This is the lower body half of a 175 g children's floor robot, 60,000 a year. It carries everything inside, slides on the floor at the nose, and must stop a backward tilt yet let the nose rise over 1.5 mm folds. Datum: the floor under the body's middle, in mm, y rearward. The upper half meets it at z 31 on an 81 by 91 outline and is fixed at (±29.5, -25.5) and (±29.5, 23), z 44. Wheels of 30 by 4.4 turn at x ±28, y -2, z 15. The undersides to carry are the drive's at (21.4, -22.8), (-21.4, -14.5), (21.4, 10.5) and (-21.4, 18.8), z 12.8, the cell holder's at (±25.4, -31.5), z 18, and the main board's at (±18, 37), z 28.2. A 35 by 16 loudspeaker faces down at y -29, z 13.5. A round code reader, 7.6 across, passes down through the belly at (0, -2) and ends at z 3. Eyes, side panels, port and switch cross the joint. Expect 100 N from above and 0.9 m falls; large moulds can't have slides.

The shell has to carry many things at fixed heights and leave its mould in one straight pull. I choose injection-moulded ABS with 2.1 mm walls, parted at z 31. Everything that crosses the joint is a half notch, so no slides are needed.

Drafted bosses rise from the floor to each neighbour. Those for the drive and the cell holder stand 1 mm higher than the undersides, to carry and locate them in recesses. Three ribs tie each cell-holder boss to the nearest tower, an eye-board rib and the side wall, for the fall. Four hollow towers reach z 44 and take the case screws from below.

A 9 mm skid at y -28 carries the nose, with its edge rounded by 2.6 mm to ride up folds. Two tail skids at y 31 end 2.2 mm above the floor: a 1.5 mm rise at the nose lowers them by about 2 mm. Walled wells and outer fairings shield the wheels, and six slots let the loudspeaker's sound out.

The model, in CadQuery:

```python
"""Lower shell."""

import math
import cadquery as cq

WIDTH, LENGTH, SEAM_Z, BELLY_Z, CROWN_Z = 81, 91, 31, 5.5, 60.2
WALL, DRAFT = 2.1, 0.6
PLAY, LEAD_IN = 0.1, 0.4  # the least room a side between mouldings that slip together, and the chamfer that guides them
UPPER = (WIDTH / 2, LENGTH / 2, CROWN_Z - SEAM_Z, 3, 3.4, (3.9, 3.6, 4.3, 2.9))
LOWER = (WIDTH / 2, LENGTH / 2, BELLY_Z - SEAM_Z, 20, 22, (3.9, 3.5, 5, 3.6))
LIP_H = 2.3
LIP_IN = 1.05
TOWERS = [(x, y) for x in (-29.5, 29.5) for y in (-25.5, 23)]  # the four case screws
TOWER_Z, TOWER_D, TOWER_BORE, TOWER_FLOOR = 44, 6.6, 4.2, 1.5
BOSS_D = 4.4
PILOT_D = 1.6
CLEAR_D = 2.3
RIB_T = 1.2
SKID_Y, SKID_D, SKID_EDGE, SKID_BLEND, SKID_WALL = -28, 9, 2.6, 1.2, 1.6
TAIL_SKIDS, TAIL_SKID_D, TAIL_SKID_Z = [(-19, 31), (19, 31)], 7.5, 2.2
EYE_X, EYE_Y, EYE_YAW, EYE_D = 14.5, -44.6, 5, 21.5
EYE_FLANGE_D = 24
EYE_FLOOR = 2.8
EYE_BACK = 4
EYE_RIB_Y, EYE_BOARD_X, EYE_BOARD_Y, EYE_BOARD, EYE_BOARD_NOTCH = -38.3, 23, -36.3, (52, 26, 1), 1.5
EYE_RIBS, EYE_RIB_GAP = (-3.5, 0, 3.5), 10  # ribs that take a push on an eye: across from its middle, and from the seam to their tips
BOARD_RIB_GAP = 9.5  # from the seam to the tips of the eye board's ribs
PEG_W = 18
PEG_H = 7
CATCH_Y = 12
CATCH_W = 3.5
CATCH_X = 34.7
CATCH_DEPTH = 0.5
CATCH_RAMP = CATCH_DEPTH / math.tan(math.radians(30))  # barbs and ridges slope at 30 degrees both ways
POCKET_X, POCKET_RIBS = 31.1, (-6, 6)  # a wall shuts each socket off from the inside; ribs bear the peg
BOARD_T = 1.2
AXLE_Y = -2
WHEEL_D = 30
AXLE_Z = WHEEL_D / 2
FAIRING_X, FAIRING_R, FAIRING_BLEND = 32.4, 13.5, 1.5
WHEEL_SLOT = (5.7, 27.6, 1.2)  # the opening in the belly: across, along, corner radius
WELL_R, WELL_X = 15.8, (25, 30.9)  # room round each wheel
CASE_T = 1.2
EAR_T = 2.2
SPIGOT = 1  # how deep a boss of the shell enters the ear that it locates
DRIVE_SCREWS = [(21.4, -20.8), (-21.4, 20.8), (-21.4, -12.5), (21.4, 12.5)]
READER_D = 7.6
MAIN_Z = 29.4
MAIN_SCREWS = [(-18, -5), (18, -5), (-18, 37), (18, 37)]
USB_X, USB_Y, USB_SHELL, USB_EDGE = 8, 40.8, (8.94, 6.8, 3.2), 43  # USB Type-C receptacle
USB_ROOM = (13, 7)
SWITCH_X = -9
SWITCH_BODY = (8.6, 4.4, 4.4)
SWITCH_TRAVEL = 2
KNOB = (4, 4)
SWITCH_Z = MAIN_Z + SWITCH_BODY[2] / 2
SPEAKER, SPEAKER_H, SPEAKER_Y, SPEAKER_Z, GASKET_W = (35, 16, 4), 4.5, -29, 13.5, 1.3
SPEAKER_RIM = 1.2  # a 0.5 frame on a 1 mm foam gasket, which is drawn as the cradle squeezes it, to 0.7
GRILLE_XS, GRILLE_Y, GRILLE_SLOT = (7.6, 10.7, 13.8), -25, (2, 5)  # either side of the skid and behind it
CRADLE_Z = SPEAKER_Z + SPEAKER_H
CRADLE_SCREWS = [(-25.4, -31.5), (25.4, -31.5)]
TIE_Z, TIE_R, TIE_ROOT_R = CRADLE_Z - 0.3, 0.8, 0.5  # the ribs that tie the cradle's bosses: their top, corners and roots
SIDES = (1, -1)  # the robot's left and right


def lean(height, draft=DRAFT):
    return abs(height) * math.tan(math.radians(draft))


def group(parts):
    """One workplane that holds the solids of all these parts."""
    return cq.Workplane().newObject([solid for part in parts for solid in part.solids().vals()])


def post(x, y, d, root, tip, draft=DRAFT):
    """A round boss or core pin of diameter d at its tip, thicker toward its root."""
    cone = cq.Solid.makeCone(d / 2 + lean(tip - root, draft), d / 2, abs(tip - root))
    return cq.Workplane(obj=cone.moved(cq.Location(cq.Plane((x, y, root), (0.8, 0.6, 0), (0, 0, tip - root)))))


def pin(x, y, d, root, tip):
    """A locating pin or boss with a lead-in at its tip."""
    return post(x, y, d, root, tip).faces(">Z").edges().chamfer(LEAD_IN)


def lead_in(x, y, z, length, turn=0):
    """What a chamfer takes from a level edge through that point, which runs along y or is turned from there."""
    side = LEAD_IN * math.sqrt(2)
    return (
        cq.Workplane()
        .box(side, length, side)
        .rotate((0, 0, 0), (0, 1, 0), 45)
        .rotate((0, 0, 0), (0, 0, 1), turn)
        .translate((x, y, z))
    )


def rib(x0, x1, y0, y1, root, tip):
    """A rib or pocket that spans x0 to x1 and y0 to y1 at its tip, thicker toward its root."""
    more = lean(tip - root)
    base = cq.Plane(((x0 + x1) / 2, (y0 + y1) / 2, root), (1, 0, 0), (0, 0, tip - root))
    return (
        cq.Workplane(base)
        .rect(abs(x1 - x0) + 2 * more, abs(y1 - y0) + 2 * more)
        .extrude(abs(tip - root), taper=DRAFT)
    )


def block(x0, x1, y0, y1, z0, z1):
    return cq.Workplane(origin=(min(x0, x1), min(y0, y1), min(z0, z1))).box(
        abs(x1 - x0), abs(y1 - y0), abs(z1 - z0), centered=False
    )


def squircle(a, b, n, z, count=32):
    """A closed curve between an ellipse (n = 2) and a rectangle, with half sizes a and b."""
    turns = [math.radians(33 + 360 * k / count) for k in range(count)]
    reach = [(abs(math.cos(t)) ** n + abs(math.sin(t)) ** n) ** (-1 / n) for t in turns]
    points = [cq.Vector(a * r * math.cos(t), b * r * math.sin(t), z) for t, r in zip(turns, reach)]
    return cq.Wire.assembleEdges([cq.Edge.makeSpline(points, periodic=True, parameters=list(range(count + 1)))])


def skin(inset=0, past=0, rows=17):
    """A crowned solid lofted from the seam to its pole, inset from the true skin, and run on past its base by some rows."""
    half_x, half_y, rise, flat_x, flat_y, fullness = LOWER
    n, pole, side, end = (power * (1 + 0.025 * inset) for power in fullness)
    high = abs(rise) - inset

    def across(half, flat, power, t):
        return flat + (half - inset - flat - lean(high, 1) * t) * (1 - max(t, 0) ** power) ** (1 / pole)

    def row(t):
        return across(half_x, flat_x, side, t), across(half_y, flat_y, end, t), SEAM_Z + math.copysign(high, rise) * t

    fine = [1 - (1 - k / 2000) ** pole for k in range(2001)]
    run = [0]
    for p, q in zip(fine, fine[1:]):
        run.append(run[-1] + math.dist(row(p)[1:], row(q)[1:]))
    step = run[-1] / rows
    levels = [-k * step / high for k in range(past, 0, -1)]
    levels += [fine[sum(length <= k * step for length in run) - 1] for k in range(rows)] + [1]
    return cq.Workplane(obj=cq.Solid.makeLoft([squircle(a, b, n, z) for a, b, z in map(row, levels)]))


def tapered(wide, long, radius, z0, z1, grow=0):
    """A solid on a rectangle with round corners, larger by grow a side at z0, that narrows toward z1."""
    def outline(z, grow):
        square = cq.Sketch().rect(wide + 2 * grow, long + 2 * grow).vertices().fillet(radius + grow)
        return square.moved(cq.Location((0, 0, z)))

    return cq.Workplane().placeSketch(outline(z0, grow), outline(z1, grow - lean(z1 - z0))).loft(ruled=True)


def seam_outline(grow, z):
    return squircle(WIDTH / 2 + grow, LENGTH / 2 + grow, UPPER[-1][0] * (1 - 0.025 * grow), z)


# planes that face out of the eyes
EYE_PLACES = [
    cq.Plane(
        (s * EYE_X, EYE_Y, SEAM_Z),
        (0, 0, 1),
        (s * math.sin(math.radians(EYE_YAW)), -math.cos(math.radians(EYE_YAW)), 0),
    )
    for s in SIDES
]
HALF_TURNS = (0, 180)  # the right side is the left one turned about the upright axis


def at_wheels(part):
    """A part drawn about the left wheel's axle, at both wheels."""
    return group([part.rotate((0, 0, 0), (0, 0, 1), turn).translate((0, AXLE_Y, AXLE_Z)) for turn in HALF_TURNS])


def lip_plug(inset, spare, lead):
    """The half lap between the shells, left out at the eyes, the side sockets and the rear openings. lead chamfers its top."""
    eye, low, high = EYE_FLANGE_D / 2 + 1 + spare, SEAM_Z - 5, SEAM_Z + 5
    gaps = [block(s * EYE_X - eye, s * EYE_X + eye, -LENGTH, -30, low, high) for s in SIDES]
    gaps += [block(s * 30, s * WIDTH, -CATCH_Y - 3 - spare, CATCH_Y + 3 + spare, low, high) for s in SIDES]
    gaps += [block(-17 - spare, 17 + spare, 30, LENGTH, low, high)]
    foot, top = SEAM_Z - 0.5, SEAM_Z + LIP_H - spare
    rows = [(foot, 0), (top - 2 * lead, 0), (top, lead)]
    plug = cq.Solid.makeLoft([seam_outline(-inset - lean(z - foot, 1) - less, z) for z, less in rows], True)
    return cq.Workplane(obj=plug).cut(group(gaps))


def eye_ribs(root):
    """Ribs that hold the eyes and the eye board."""
    spots = [*[(EYE_X + x, EYE_RIB_Y, EYE_RIB_GAP) for x in EYE_RIBS], (EYE_BOARD_X, EYE_BOARD_Y + 1.3, BOARD_RIB_GAP)]
    return group([rib(s * x - RIB_T / 2, s * x + RIB_T / 2, -LENGTH / 2, y, root, SEAM_Z - gap)
                  for s in SIDES for x, y, gap in spots])


def socket_pockets(root, front, rear):
    """The shell's half of the blind pockets behind the side panels: a back wall, two end walls with detent ridges, and ribs for the peg."""
    more, middle = lean(root - SEAM_Z), POCKET_X + RIB_T / 2
    face, back, half = CATCH_Y + PLAY - more, CATCH_Y + PLAY + RIB_T + more, 0.15 + more / 4
    ridge = [(WIDTH / 2, back), (middle, back), (middle, face), (CATCH_X - half - CATCH_RAMP, face),
             (CATCH_X - half, face - CATCH_DEPTH), (CATCH_X + half, face - CATCH_DEPTH),
             (CATCH_X + half + CATCH_RAMP, face), (WIDTH / 2, face)]
    end_walls = (
        cq.Workplane(origin=(0, 0, root))
        .polyline(ridge)
        .close()
        .extrude(SEAM_Z - root, taper=DRAFT)
        .mirror("XZ", union=True)
        .mirror("YZ", union=True)
    )
    return group([*[rib(s * POCKET_X, s * (POCKET_X + RIB_T), front, rear, root, SEAM_Z) for s in SIDES],
                  end_walls,
                  *[rib(s * middle, s * WIDTH / 2, y - RIB_T / 2, y + RIB_T / 2, root, SEAM_Z - (PEG_H / 2 + PLAY))
                    for s in SIDES for y in POCKET_RIBS]])


def rear_window(x, z, size, radius, y0, y1):
    return (
        cq.Workplane()
        .box(size[0], y1 - y0, size[1])
        .edges("|Y")
        .fillet(radius)
        .translate((x, (y0 + y1) / 2, z))
    )


def seam_openings(reach=5):
    """What crosses the seam: eyes, side sockets, USB-C port and power switch."""
    seats = [cq.Workplane(p).workplane(offset=-EYE_BACK).circle(EYE_D / 2 + PLAY).extrude(EYE_BACK + reach)
             for p in EYE_PLACES]
    sockets = [rib(s * (WIDTH / 2 - 2.6), s * (WIDTH / 2 + reach), -half - 0.15, half + 0.15, SEAM_Z + 3, SEAM_Z - (high / 2 + PLAY))
               for s in SIDES for half, high in ((CATCH_Y, CATCH_W + 0.4), (PEG_W / 2, PEG_H))]  # the peg keys the panel
    rear, mouth = LENGTH / 2 + reach, USB_Y + USB_SHELL[1] / 2 + 0.2
    return group([*seats, *sockets, rear_window(USB_X, SEAM_Z, USB_ROOM, 2.8, mouth, rear),
                  rear_window(USB_X, SEAM_Z, (USB_SHELL[0] + 0.6, USB_SHELL[2] + 0.6), 1.5, USB_EDGE - 1, mouth + 0.5),
                  rear_window(SWITCH_X, SWITCH_Z, (KNOB[0] + SWITCH_TRAVEL + 0.6, KNOB[1] + 0.6), 0.6, USB_EDGE - 1, rear)])


def eye_grooves():
    """Seats in the eye ribs for the rings' flanges and the eye board."""
    flanges = [cq.Workplane(p).workplane(offset=-EYE_BACK - PLAY).circle(EYE_FLANGE_D / 2 + 2 * PLAY)
               .extrude(EYE_BACK - EYE_FLOOR + 2 * PLAY) for p in EYE_PLACES]
    faces, reach = (EYE_BOARD_Y - EYE_BOARD[2] - 0.15, EYE_BOARD_Y + 0.15), EYE_BOARD[0] / 2
    slot = rib(-reach, reach, *faces, SEAM_Z, SEAM_Z - (EYE_BOARD[1] / 2 - EYE_BOARD_NOTCH))
    mouth = [lead_in(0, y, SEAM_Z - BOARD_RIB_GAP, 2 * reach, 90) for y in faces]
    return group([*flanges, slot, *mouth])


def skids(inset=0):
    """The round skids under the belly, or with inset the hollows in them."""
    studs = [post(0, SKID_Y, SKID_D - 2 * inset, BELLY_Z + 6, inset, 1.5)]
    studs += [post(x, y, TAIL_SKID_D - 2 * inset, BELLY_Z + 6, TAIL_SKID_Z + inset, 1.5) for x, y in TAIL_SKIDS]
    return group([stud.faces("<Z").edges().fillet(SKID_EDGE - inset * 0.8) for stud in studs])


def fairing():
    """A shallow cone about the axle; its lower arc stands out of the belly and shields the wheel's outer face."""
    inner = WELL_X[1] - 0.5
    section = (
        cq.Sketch()
        .polygon([(inner, 0), (FAIRING_X + 0.6, 0), (FAIRING_X, FAIRING_R), (inner, FAIRING_R), (inner, 0)])
        .vertices(">(1,1,0)")
        .fillet(0.7)
    )
    return cq.Workplane("XZ").placeSketch(section).revolve(360, (0, 0, 0), (1, 0, 0))


def wheel_slots():
    """Where the wheels pass through the belly: the well above and the opening below the shell's floor."""
    floor, outer = BELLY_Z + WALL, WELL_X[1] - 0.1
    roller = cq.Workplane(cq.Plane((0, 0, 0), (0, 0, 1), (1, 0, 0))).circle(WELL_R).extrude(WIDTH / 2)
    well = rib(WELL_X[0], outer, -2 * WELL_R, 2 * WELL_R, 1, floor - AXLE_Z).intersect(roller)
    opening = tapered(*WHEEL_SLOT, 0, floor, lean(floor)).translate(((WELL_X[0] + outer) / 2, 0, -AXLE_Z))
    return group([at_wheels(well), at_wheels(opening)])


def speaker_seat():
    """The horn that carries the loudspeaker's gasket, with a guide at each corner."""
    wide, deep, radius = SPEAKER
    top = SPEAKER_Z + SPEAKER_RIM + 2 * LEAD_IN
    guide = rib(radius + PLAY + 0.02, radius + PLAY + RIB_T, -RIB_T / 2, RIB_T / 2, BELLY_Z, top).cut(
        lead_in(radius + PLAY, 0, top, 2 * RIB_T)
    )
    guides = [guide.rotate((0, 0, 0), (0, 0, 1), math.degrees(math.atan2(j, i)))
              .translate((i * (wide / 2 - radius), j * (deep / 2 - radius), 0)) for i in SIDES for j in SIDES]
    return (
        tapered(*SPEAKER, BELLY_Z, SPEAKER_Z, 2 * PLAY + lean(SPEAKER_Z - BELLY_Z))
        .cut(tapered(*SPEAKER, SPEAKER_Z, BELLY_Z, -GASKET_W))
        .union(group(guides))
    )


def cradle_ties():
    """Three ribs tie each of the cradle's bosses to its tower, to the eye board's rib and to the side wall."""
    boss, tower, more = CRADLE_SCREWS[1], TOWERS[2], 2 * lean(TIE_Z - BELLY_Z)
    plan = cq.Sketch()
    for end in (tower, (EYE_BOARD_X, EYE_BOARD_Y + 0.9), (WIDTH / 2, boss[1])):
        angle = math.degrees(math.atan2(end[1] - boss[1], end[0] - boss[0]))
        plan = plan.push([((boss[0] + end[0]) / 2, (boss[1] + end[1]) / 2)]).rect(math.dist(boss, end), RIB_T + more, angle)
    plan = plan.push([boss]).circle((BOSS_D - 0.3 + more) / 2)
    plan = plan.push([tower]).circle((TOWER_D - 0.1) / 2 + lean(TOWER_Z - BELLY_Z))
    outline = plan.reset().clean().wires().val()
    outline = outline.offset2D(TIE_R)[0].offset2D(-TIE_R)[0]  # rounds the inside corners
    return (
        cq.Workplane()
        .add(outline)
        .toPending()
        .extrude(TIE_Z - BELLY_Z, taper=DRAFT)
        .translate((0, 0, BELLY_Z))
        .mirror("YZ", union=True)
        .intersect(skin(WALL * 0.7, 7))
    )


floor, cradle_z, board_z, drive_z = BELLY_Z + WALL, CRADLE_Z + SPIGOT, MAIN_Z - BOARD_T, AXLE_Z - EAR_T + SPIGOT
drive_bosses, well = [(x, AXLE_Y + y) for x, y in DRIVE_SCREWS], WELL_R + CASE_T

outside = (
    skin()
    .union(skids())
    .edges("%BSPLINE")
    .filter(lambda e: e.Length() < 40 and e.BoundingBox().zmax < 9)  # where the skids meet the belly
    .fillet(SKID_BLEND)
    .union(at_wheels(fairing()))
    .edges("%BSPLINE")
    .filter(lambda e: abs(e.Center().x) > WELL_X[0] and abs(e.Center().y - AXLE_Y) < FAIRING_R)
    .fillet(FAIRING_BLEND)
    .union(lip_plug(LIP_IN, 0.3, LEAD_IN))
)

fittings = (
    eye_ribs(BELLY_Z)
    .combine()
    .union(socket_pockets(BELLY_Z, AXLE_Y - well - 0.4, AXLE_Y + well + 0.4))  # their back walls close the wheel wells too
    .union(group([post(x, y, TOWER_D, BELLY_Z, TOWER_Z) for x, y in TOWERS]))
    .union(group([pin(x, y, BOSS_D - 0.2, BELLY_Z, drive_z) for x, y in drive_bosses]))
    .union(group([pin(x, y, BOSS_D - 0.2, BELLY_Z, cradle_z) for x, y in CRADLE_SCREWS]))
    .union(group([post(x, y, BOSS_D - 0.2, BELLY_Z, board_z) for x, y in MAIN_SCREWS[2:]]))
    .union(speaker_seat().translate((0, SPEAKER_Y, 0)))
    .union(group([rib(s * (WELL_X[0] + 0.3), s * (POCKET_X + RIB_T / 2), AXLE_Y - well, AXLE_Y + well, BELLY_Z, AXLE_Z)
                  for s in SIDES]))  # wheel wells
    .intersect(skin(WALL * 0.7, 7))
)

tower_bores = group([post(x, y, TOWER_BORE, 0, TOWER_Z - TOWER_FLOOR) for x, y in TOWERS])
tower_holes = cq.Workplane(origin=(0, 0, TOWER_Z - 2)).pushPoints(TOWERS).circle(CLEAR_D / 2).extrude(4)
reader_window = cq.Workplane(origin=(0, AXLE_Y, floor - 3)).circle(READER_D / 2 + 0.2).extrude(6)
grille = (  # loudspeaker grille
    cq.Workplane()
    .pushPoints([(s * x, GRILLE_Y) for s in SIDES for x in GRILLE_XS])
    .slot2D(GRILLE_SLOT[1], GRILLE_SLOT[0], 90)
    .extrude(SPEAKER_Z - 1)
)

result = (
    outside.cut(skin(WALL, 2))
    .union(cradle_ties())
    .faces("%BSPLINE")
    .edges()
    .filter(lambda e: abs(e.Center().x) > 20 and e.Center().y < -20 and e.Center().z < CRADLE_Z)  # the roots of the ties
    .fillet(TIE_ROOT_R)
    .union(fittings)
    .cut(skids(SKID_WALL))
    .cut(seam_openings())
    .cut(eye_grooves())
    .cut(group([wheel_slots(), tower_bores]))
    .cut(tower_holes)
    .cut(group([post(x, y, PILOT_D - 0.1, drive_z, floor) for x, y in drive_bosses]))
    .cut(group([post(x, y, PILOT_D - 0.1, board_z, board_z - 7) for x, y in MAIN_SCREWS[2:]]))
    .cut(group([post(x, y, PILOT_D - 0.1, cradle_z, floor + 2.5) for x, y in CRADLE_SCREWS]))
    .cut(reader_window)
    .cut(grille)
)
```
